A tall robot carries its camera head on a tube that rises out of a four-legged frame. This part closes the frame at the top and steadies the tube.

Datum: the tube's axis and the part's underside.
- Head tube: 54 mm, passing through.
- Four aluminium legs, 20 x 20 mm, turned 45 degrees, end at the underside at (±81, ±81). They lean inward by 12.2 degrees and are joined permanently.
- A clamp, 78 mm across and 16 mm thick, hangs under the part. It has three M5 threads on a 67 mm circle at 60, 135 and 225 degrees, and must be centred by this part.
- The body's inner walls are 221 mm apart here.
- A 50 N shove at the head pushes sideways on the clamp with about 160 N.

Thirty a year; dry indoor use.

The side push runs in the plane of the part, so a flat sheet is stiff enough: 5 mm 5052 aluminium, laser-cut and welded to the legs.

It is 200 mm square, which leaves about 10 mm to the body's walls. The 20 mm corner radius still leaves at least 4 mm beyond each leg for the weld.

The 55 mm centre hole clears the tube by 0.5 mm all round, so the clamp alone grips it. The three clamp screws are countersunk, and their cones centre the clamp.

Four 40 x 72 mm windows lighten the plate. They leave a ring round the clamp and four diagonal arms, at least 25 mm wide, that lead straight to the legs.

The part in FreeCAD (millimetres):

```python
"""Top plate."""

import math
import FreeCAD as App
import Part
from FreeCAD import Vector

THICK = 5
CLEAR = {3: 3.4, 3.5: 4, 4: 4.5, 5: 5.5, 6: 6.6}
SINK = {3.5: 7, 4: 8.96, 5: 11.2}  # countersunk heads
TOP_PLATE_W = 200
CLAMP_PCD = 67
CLAMP_HOLES = [
    (CLAMP_PCD / 2 * math.cos(math.radians(a)), CLAMP_PCD / 2 * math.sin(math.radians(a)))
    for a in (60, 135, 225)
]
NECK_D = 54


def rounded_plate(width, height, radius, x=0):
    """A plate with rounded corners, centred on (x, 0)."""
    box = Part.makeBox(width, height, THICK, Vector(x - width / 2, -height / 2, 0))
    corners = [e for e in box.Edges if e.BoundBox.ZLength > THICK / 2]
    return box.makeFillet(radius, corners)


plate = rounded_plate(TOP_PLATE_W, TOP_PLATE_W, 20)

cutters = [Part.makeCylinder(NECK_D / 2 + 0.5, THICK)]

window = rounded_plate(40, 72, 10, 68)
for i in range(4):
    cutters.append(window.rotated(Vector(0, 0, 0), Vector(0, 0, 1), 90 * i))

sink_depth = (SINK[5] - CLEAR[5]) / 2  # 90 degree countersink
for x, y in CLAMP_HOLES:
    hole = Part.makeCylinder(CLEAR[5] / 2, THICK, Vector(x, y, 0))
    sink = Part.makeCone(CLEAR[5] / 2, SINK[5] / 2, sink_depth, Vector(x, y, THICK - sink_depth))
    cutters += [hole, sink]

for cutter in cutters:
    plate = plate.cut(cutter)

result = plate.removeSplitter()
Part.show(result)
```
